The nose of a small passenger shuttle has a trapezoid opening. This part closes it from behind. Heights are above the road, x is from the middle, y from the shuttle's centre.
- Opening: from 206 to 438 high, 472 each side of the middle at the foot and 392 at the head.
- The skin round it is 4 mm thick and bowed on a 4,100 mm radius, with its face at y = 1,778 at a height of 345. A level joint there parts it in two.
- The lower skin leans in 2 degrees downward and rounds under on 70 mm to an underside at 175. The upper skin leans in 8 degrees upward.
- The lower skin alone carries the part, and takes it down with it for service.
- Lamp panels lie behind the upper skin, beyond x = 451 and above 375.
- Sun, rain and spray. White.
- 40 a year.

The panel must follow a double-curved skin from behind and carry nothing but itself. At 40 a year that suits white ASA, vacuum formed over a raised tool; it stands sunlight without paint.

Its outer face copies the inside of both skins with 0.2 mm between, so it can be bonded to the lower skin and still slide down behind the upper one. The wall is 3 mm.

It laps the opening by 12 mm at head and foot, and by 13 mm at the foot's ends. The sides rise straight from x = 485 to a height of 260, and then slope in to x = 404 at the top, 450 high. At 375, where the lamp panels begin, the edge is at x = 436, which leaves 15 mm. These upper corners are routed away after forming.

CAD program (build123d, mm):

```python
"""Recess panel."""

import functools
import math
from build123d import *

Y = Vector(0, 1, 0)
FLOOR_Z = 345  # the shuttle's floor level, where the joint parts the skin in two
SHELL = 4
BOND = 0.2
POD_HALF, POD_END, POD_CROWN, POD_CORNER = 868, 1778, 4100, 160  # plan at floor level
POD_LEAN = 8
POD_DRAFT = 2
DECK_Z = 735
CHIN_Z = 175
CHIN_R = 70
RECESS_Z0 = 206
RECESS_Z1 = 438
RECESS_HALF = 392
LAMP_LAP = 12
LAMP_WALL = 3


def sin(degrees):
    return math.sin(math.radians(degrees))


def cos(degrees):
    return math.cos(math.radians(degrees))


def tan(degrees):
    return math.tan(math.radians(degrees))


def mirrored(points):
    return [*points, *[(-x, y) for x, y in points[::-1]]]


def outline(points, radius=0):
    with BuildSketch() as sketch:
        with BuildLine():
            if radius:
                FilletPolyline(*points, radius=radius, close=True)
            else:
                Polyline(*points, close=True)
        make_face()
    return sketch.sketch


def bowed_plan(half, end, crown, corner, back=0, flare=0):
    """Plan of one end: straight sides from y = back, round corners, and a front bowed on the radius crown."""
    turn = math.degrees(math.asin((half - corner) / (crown - corner)))
    side_x, side_y = half - corner + corner * cos(flare), end - crown + (crown - corner) * cos(turn) + corner * sin(flare)
    back_x = side_x + (side_y - back) * tan(flare)
    tx, ty = crown * sin(turn), end - crown + crown * cos(turn)
    with BuildSketch() as plan:
        with BuildLine():
            Polyline((-side_x, side_y), (-back_x, back), (back_x, back), (side_x, side_y))
            RadiusArc((side_x, side_y), (tx, ty), -corner)
            ThreePointArc((tx, ty), (0, end), (-tx, ty))
            RadiusArc((-tx, ty), (-side_x, side_y), -corner)
        make_face()
    return plan.sketch


def level_edges(part, z):
    return part.edges().filter_by(lambda e: all(abs(e.position_at(t).Z - z) < 0.01 for t in (0, 0.5, 1)))


def pod_plan(z, w=0):
    rise = z - FLOOR_Z
    return POD_HALF - rise * tan(POD_DRAFT) - w, POD_END - rise * tan(POD_LEAN) - w / cos(POD_LEAN), POD_CROWN - w, POD_CORNER - w


def pod_skirt(w):
    with BuildPart() as skirt:
        loft([Plane.XY.offset(z) * bowed_plan(*pod_plan(z, w), back=600) for z in (FLOOR_Z - 20, DECK_Z + 20)], ruled=True)
    return skirt.part


@functools.cache
def chin_body(w):
    with BuildPart() as body:
        top = FLOOR_Z + 10
        grown = 10 * tan(POD_DRAFT) - w
        extrude(Plane.XY.offset(top) * bowed_plan(POD_HALF + grown, POD_END + grown, POD_CROWN + grown, POD_CORNER + grown, back=1300 + w), -(top - CHIN_Z - w), taper=POD_DRAFT)
        fillet(level_edges(body, CHIN_Z + w), CHIN_R - w)
    return body.part


@functools.cache
def recess_body(w):
    """All that lies inside both skins, at full width, from w behind the panel's outer face."""
    inset = SHELL + BOND + w
    with BuildPart() as body:
        add(pod_skirt(inset).split(Plane.XY.offset(FLOOR_Z)))
        add(chin_body(inset).split(Plane.XY.offset(FLOOR_Z), Keep.BOTTOM))
    return body.part


RECESS_PANEL = [(485, RECESS_Z0 - LAMP_LAP), (485, 260), (RECESS_HALF + LAMP_LAP, RECESS_Z1 + LAMP_LAP)]  # cut back beside the lamp panels

trim = Plane.XZ.offset(-POD_END) * outline(mirrored(RECESS_PANEL))
with BuildPart() as panel:
    add(recess_body(0))
    add(recess_body(LAMP_WALL), mode=Mode.SUBTRACT)
    extrude(trim, 120, -Y, mode=Mode.INTERSECT)

result = panel.part
```
